Design the slide that moves all the contacts of a four-pole deck 24 mm to the right to open. Positions are with contacts closed, from the middle of the poles and the centre line.

- Poles at ±60 and ±180. In each, at ±26, copper bridges 12 x 70 x 7.94 mm, with a 15 mm round middle, grip both faces of 7.94 mm fixed contacts. Behind each is a 15 mm spring, 10.6 mm long, of 168 N. A strap 70 x 26 mm with 3.5 mm tapping screws at ±13 closes each pair.
- Guide: 34.7 x 7.94 mm between poles, 59.7 mm high about -5 at the right end. Chambers: 88 mm high, 26 mm to each side of mid-plane.
- Rubber stops, 18 mm thick, 72 mm right of the first three poles; 2.5 mm overrun.
- A 16 mm shaft crosses at 281/-5. A steel slider is screwed on by M6 at 263/15 and 263/-25. It pushes up to 49 mm off centre, with an estimated 1.2 kN against a weld.

Arcs, 12 kV impulse, 50 °C air. 3,000 a year.

It must insulate four poles from each other and still take blows and bending. Long-fibre SMC does both, compression moulded in one piece.

A spine 7.4 mm thick runs through the guide. Each pole has a tower on both faces, so the springs' forces cancel within the carrier. The inner towers reach 39 mm to each side of their pole: 72 to the stop's middle, less 9 of rubber and 24 of stroke. Slots 12.9 mm wide hold the bridges, with 16 mm wells for the springs.

The slider pushes off centre, so the spine widens to 49 mm through the last pole. Under the thinnest slot 6.4 mm remains: 1200 N x 49 mm / 2560 mm³ = 23 MPa, plus 4 MPa of plain pull. At the 34 mm of the rest it would be twice that.

The tail is a fork with a 17 mm slot astride the shaft, still 3 mm clear when open. Steel sleeves are moulded in for the slider's screws, which would otherwise lose their grip as the plastic creeps.

CAD program (CadQuery, mm):

```python
"""Carrier. A spine with a tower on each face for each pole; the forked tail straddles the main shaft. Drawn closed."""

import cadquery as cq


def sizes(**named):
    """The sizes of one feature, by name."""
    return type("Sizes", (), named)


DRAFT = 1
LOOSE = 0.5
PITCH = 120
POLES = [PITCH * (k - 1.5) for k in range(4)]
STROKE = 24
BRIDGE_X, BRIDGE_WIDTH, BRIDGE_LENGTH, BRIDGE_BELLY = 26, 12, 70, 15
SPINE, SPINE_V, SPINE_END, TOWER_X, TOWER_END, TOWER_H = 7.4, 17, 38, 39, 36, 22.5  # the two ends that meet no buffer are shorter
NECK_V, NECK_ROOT = 24.5, 5  # the spine is wider through the last pole, where the slider's jaw bends it
SLOT_FLOORS, SLOT_ROOT = (3.45, 3.2), 1  # a left bridge can follow 0.52 of wear, and a right one, which arcs, 0.77
TOWER_CORE = sizes(length=15, width=24, corner=3)
BRIDGE_SLOT, SPRING_WELL = BRIDGE_WIDTH + 0.9, BRIDGE_BELLY + 1  # at their mouths
RETAINER_SCREW_X = 13
RETAINER_PILOT = sizes(mouth=3.1, floor=2.8, depth=13)
TAIL_SCREW_U, TAIL_SCREW_V, TAIL_EDGE, TAIL_END = -18, 20, 9.5, 10.5  # the prongs' round ends clear the arm that drives the slider
TAIL_V = TAIL_SCREW_V + TAIL_EDGE
TAIL_SLEEVE = sizes(d=9, bore=6.4, waist=8.2, band=2.5)  # steel, moulded in: the slider's screws clamp these and not the plastic
CHAMBER_CORNER = 2
OVERRUN = 2.5
SHAFT_X = 281
SHAFT_V = -5
SHAFT = (SHAFT_X, SHAFT_V)
SHAFT_D = 16
SIDES = (1, -1)


def level(z, down=False):
    """A sketch plane at height z; one that looks down has its y reversed."""
    return cq.Plane((0, 0, z), (1, 0, 0), (0, 0, -1 if down else 1))


def bridge_pocket(floor):
    """A slot for a bridge, with a well for its belly and its spring."""
    room = (
        cq.Workplane(level(TOWER_H, down=True))
        .rect(BRIDGE_SLOT, BRIDGE_LENGTH)
        .extrude(TOWER_H - floor, taper=DRAFT)
        .faces("<Z").edges("<X or >X").fillet(SLOT_ROOT)
    )
    well = (
        cq.Workplane(level(TOWER_H, down=True))
        .circle(SPRING_WELL / 2)
        .extrude(TOWER_H - floor, taper=DRAFT)
        .faces("<Z").edges().fillet(SLOT_ROOT)
    )
    return room.union(well)


def sleeve_body():
    """As long as the spine is thick: two knurled bands, and a waist that keys the sleeve into the moulding."""
    d, waist, band = TAIL_SLEEVE.d, TAIL_SLEEVE.waist, TAIL_SLEEVE.band
    end = SPINE / 2
    return (
        cq.Workplane("XZ")
        .polyline([
            (0, -end), (d / 2, -end), (d / 2, band - end), (waist / 2, band - end),
            (waist / 2, end - band), (d / 2, end - band), (d / 2, end), (0, end),
        ])
        .close()
        .revolve(360, (0, 0, 0), (0, 1, 0))
    )


TAIL_SLEEVES = [(SHAFT_X + TAIL_SCREW_U, SHAFT_V + s * TAIL_SCREW_V) for s in SIDES]

end_x, root_x, neck_x = SHAFT_X + TAIL_SCREW_U + TAIL_END, POLES[-1] + SPINE_END, POLES[-1] - SPINE_END
pockets = [bridge_pocket(floor) for floor in SLOT_FLOORS]
poles, height, sleeve = [(x, 0) for x in POLES], TOWER_H - SPINE / 2, sleeve_body()

border = cq.Wire.makePolygon(
    [
        cq.Vector(x, y)
        for x, y in [
            (-root_x, -SPINE_V),
            (neck_x, -SPINE_V),
            (neck_x, -NECK_V),
            (root_x, -NECK_V),
            (root_x, SHAFT_V - TAIL_V),
            (end_x, SHAFT_V - TAIL_V),
            (end_x, SHAFT_V + TAIL_V),
            (neck_x, NECK_V),
            (neck_x, SPINE_V),
            (-root_x, SPINE_V),
        ]
    ],
    close=True,
)
root = cq.selectors.NearestToPointSelector((root_x, -NECK_V, 0))
plan = (
    cq.Sketch()
    .face(border)
    .vertices(cq.selectors.StringSyntaxSelector("not >X") - root).fillet(CHAMBER_CORNER)
    .reset()
    .vertices(root).fillet(NECK_ROOT)
    .reset()
    .vertices(">X").fillet(TAIL_EDGE)
    .reset()
    .push([SHAFT])
    .slot(2 * (STROKE + OVERRUN), SHAFT_D + 2 * LOOSE, mode="s")
    .reset()
)
part = cq.Workplane("XY").placeSketch(plan).extrude(SPINE / 2, taper=DRAFT)

towers = cq.Sketch()
for x in POLES:
    x0, x1 = max(x - TOWER_X, POLES[0] - TOWER_END), min(x + TOWER_X, POLES[-1] + TOWER_END)
    towers = towers.push([((x0 + x1) / 2, 0)]).rect(x1 - x0, 2 * (SPINE_V - LOOSE)).reset()
towers = towers.vertices().fillet(CHAMBER_CORNER).reset()
part = part.union(cq.Workplane(level(SPINE / 2)).placeSketch(towers).extrude(height, taper=DRAFT))

cores = (
    cq.Sketch()
    .push(poles)
    .rect(TOWER_CORE.length, TOWER_CORE.width)
    .reset()
    .vertices().fillet(TOWER_CORE.corner)
    .reset()
)
part = part.cut(cq.Workplane(level(TOWER_H, down=True)).placeSketch(cores).extrude(height, taper=DRAFT))

for x in POLES:
    for s, pocket in zip(SIDES, pockets):
        part = part.cut(pocket.translate((x - s * BRIDGE_X, 0, 0)))
        part = part.cut(
            cq.Workplane(
                obj=cq.Solid.makeCone(
                    RETAINER_PILOT.mouth / 2,
                    RETAINER_PILOT.floor / 2,
                    RETAINER_PILOT.depth,
                    cq.Vector(x + s * RETAINER_SCREW_X, 0, TOWER_H),
                    cq.Vector(0, 0, -1),
                )
            )
        )

part = part.union(part.mirror("XY"))
for x, y in TAIL_SLEEVES:
    part = part.cut(sleeve.translate((x, y, 0)))

result = part
```
